A towed sonar fish has three fixed tail fins, each split along its mid-plane, and this is the left half, which is glued to its mirror image there; 36 are needed a year. With x aft from the fin's front datum and y out from the fish's axis, the fin slides over two 19.9 mm rods at x = 100 and 135 that end at y = 162 and have an 11 mm bore, open at the outer end, and a groove 5.2 mm wide and 14.8 in diameter at y = 150, and its root enters a pocket 3.5 mm deep and 36 wide, from x = 9 to 239, in a cone whose radius is 89 mm at x = 0 and falls by 0.276 mm per mm. The fin needs at least 0.08 m² outside the cone, may reach y = 600, and carries 1.1 kN sideways at y = 300 in salt water and sun; a rod that snaps in a knock must be replaceable.

ASA plate stands sun and salt water and mills easily, so each half is routed: first the flat side with its beds, then the curved side.

- **Shape:** a symmetrical section, 15% thick, fits the pocket. The chord tapers from about 226 mm at the root to 153 at the tip, 547 mm from the axis, which gives about 0.09 m². The root face slopes with the cone.
- **Rod beds:** the half-round beds are 20 mm in diameter and end at y = 162. The fin grips more than 100 mm of each rod, and about 4 mm of skin remains over the rear one.
- **Retention:** a 5 mm hole beside each rod, at y = 150, takes a spring pin that lies in the rod's groove.
- **Repair:** from each bed a 12 mm bore runs on to the tip. It floods the bed, and once the spring pin is out, an 11.5 mm drift pushed through it drives out a broken rod; one thinner than 11 mm would slip into the rod's own bore.

The part in CadQuery (millimetres):

```python
"""Fin port half. x along the chord, y along the span. Above each spar a bore runs on to the tip: it floods, and a rod through it drives out a snapped spar."""

from math import sqrt
import cadquery as cq

NOSE_L, HULL_L, TAIL_L = 285, 1875, 290
STERN_X = NOSE_L + HULL_L
TAIL_R = 99
TAIL_TIP_R = 19
TAIL_SLOPE = (TAIL_R - TAIL_TIP_R) / TAIL_L
FIN_X = 2195
FIN_SPAN = 547
FIN_RATIO = 0.15
FIN_SUNK = 3.5
FIN_SECTIONS = [(0, 0, 238), (FIN_SPAN, 72, 153)]  # span, leading edge, chord
SPAR_X, SPAR_BED_D, FLOOD_BORE_D = [2295, 2330], 20, 12
SPAR_R = 17
SPAR_L = 145
FIN_PIN_D = 5
FIN_PIN_R = 150
FIN_PINS = [(x - FIN_X - SPAR_BED_D / 2, FIN_PIN_R) for x in SPAR_X]
BLUNT_EDGE = 0.0045  # trailing edges keep a land of this share of the chord


def half_foil(ratio, chord):
    """Points of the upper side of a NACA four-digit section."""
    rise = lambda f: 5 * ratio * (0.2969 * sqrt(f) - 0.126 * f - 0.3516 * f**2 + 0.2843 * f**3 - 0.1015 * f**4) + BLUNT_EDGE * f
    return [(chord * (k / 16) ** 2, chord * rise((k / 16) ** 2)) for k in range(17)]


def foil_section(ratio, span, leading, chord):
    """Half a section, standing on z = 0."""
    ways = [(0, 1.4845 * ratio * chord), (2 * chord, 2 * chord * (BLUNT_EDGE - 1.169 * ratio))]
    return (
        cq.Workplane("XZ", origin=(leading, span, 0))
        .spline(half_foil(ratio, chord), tangents=ways, parameters=[k / 16 for k in range(17)], scale=False)
        .lineTo(chord, 0)
        .close()
        .val()
    )


def fin_root(x):
    """The distance of a fin's root face from the axis, at a station."""
    return TAIL_R - FIN_SUNK - TAIL_SLOPE * (x - STERN_X)


def root_plane(start):
    return cq.Plane(origin=(0, fin_root(start), 0), xDir=(0, 0, 1), normal=(TAIL_SLOPE, 1, 0))


bed_end = SPAR_R + SPAR_L
step = sqrt(SPAR_BED_D**2 - FLOOD_BORE_D**2) / 2

half = cq.Workplane(obj=cq.Solid.makeLoft([foil_section(FIN_RATIO, *section) for section in FIN_SECTIONS], True))
half = half.cut(cq.Workplane(root_plane(FIN_X)).rect(1000, 1000).extrude(-200))

for x in SPAR_X:
    bed = (
        cq.Workplane(cq.Plane(origin=(x - FIN_X, 0, 0), xDir=(0, 0, -1), normal=(1, 0, 0)))
        .moveTo(0, 0)
        .lineTo(SPAR_BED_D / 2, 0)
        .lineTo(SPAR_BED_D / 2, bed_end)
        .tangentArcPoint((FLOOD_BORE_D / 2, bed_end + step), relative=False)
        .lineTo(FLOOD_BORE_D / 2, FIN_SPAN + 1)
        .lineTo(0, FIN_SPAN + 1)
        .close()
        .revolve(360, (0, 0), (0, 1))
    )
    half = half.cut(bed)

half = half.cut(cq.Workplane("XY").pushPoints(FIN_PINS).circle(FIN_PIN_D / 2).extrude(50, both=True))

result = half
```
